- A soft lithium pouch cell lies flat in a cat toy ball, between a plastic deck and a circuit board. Both of its broad faces need this piece.
- Cell face: 23.5 × 12.5 mm at full thickness, its edges rounded by 0.8 mm.
- Lower face: must hold the 2.5 g cell to the deck through falls of 0.75 m. A groove 2 mm wide with a motor lead in it runs under the cell.
- Upper face: metal legs of a socket stick out of the board, 1.0 mm above the cell; a foam pad is stuck on here.
- Height for it under the cell: 0.2 mm.
- Placed by hand. 600,000 a year, two in each ball.

The pouch has to be both held and guarded, and double-sided PET tape does both: the film resists a wire or a solder leg, and the adhesive replaces a clamp that would press on the cell.

At 0.2 mm it fills the height under the cell. The outline is 22 × 11 mm, which covers the flat of the upper face and stops where its edges begin to round, so no border hangs loose to pick up dirt.

Held through a fall at an assumed 500 g, the cell pulls with 0.0025 × 9.81 × 500 = 12 N. Over 242 mm² that is 0.05 MPa.

Corners are rounded by 1 mm so that they don't lift when the backing is peeled. The shape is the same either way up, so one steel-rule die serves both faces.

The model, in CadQuery:

```python
"""Cell liner."""

import cadquery as cq

LINER, LINER_ROUND = (22, 11, 0.2), 1  # double-sided tape: it holds the pouch, and guards it from the lead and the socket's legs

result = cq.Workplane("XY").box(*LINER, centered=(True, True, False)).edges("|Z").fillet(LINER_ROUND)
```
